This is the free-running front wheel of a small cleaning robot. It turns on a fixed steel pin, 2 mm across, whose centre lies 11 mm above the floor. The fork round it has a slot 9 mm wide; the slot's end wall stands 12 mm from the pin's centre, and its roof 12.2 mm above it.

The wheel carries 3.3 N at 0.3 m/s, and a knock of 17 N when the robot is set down on its nose. It swivels on the spot when the robot turns, so its tread scrubs sideways on wood, tile and laminate and must not mark them. There is dust and hair, and no grease. We buy 100,000 a year.

Dry running on steel under a light load suits PA6: even the 17 N knock spread over a 2 x 8 mm bearing is only 1.1 MPa. The wheel is injection moulded and parted at its crown.

The pin's height sets the diameter at 22. The hub is 8 wide, which leaves 0.5 mm on each side of the slot, and the rim is only 7.2 wide, so the hub touches the fork first and rubs at a small radius. The bore is 2.2, loose enough to run with dust in it.

The tread is crowned by 1 mm. It then touches the floor near its middle and turns on the spot with little scrubbing. A 2 mm web joins hub and rim, which keeps the sections thin and the wheel round as it cools.

The part in CadQuery (millimetres):

```python
"""Caster wheel."""

import cadquery as cq

PIN_RUN_D = 2.2
CASTER_WHEEL_D = 22
CASTER_WHEEL_W = 8

r, half = CASTER_WHEEL_D / 2, CASTER_WHEEL_W / 2
side = [(PIN_RUN_D / 2, half), (2.7, half), (2.9, 1), (r - 2.6, 1), (r - 2.4, half - 0.4), (r - 1, half - 0.4)]

wheel = (
    cq.Workplane("XZ")
    .polyline([(x, -z) for x, z in side[::-1]] + side)
    .threePointArc((r, 0), (r - 1, 0.4 - half))
    .close()
    .revolve(360, (0, 0), (0, 1))
)

result = wheel
```
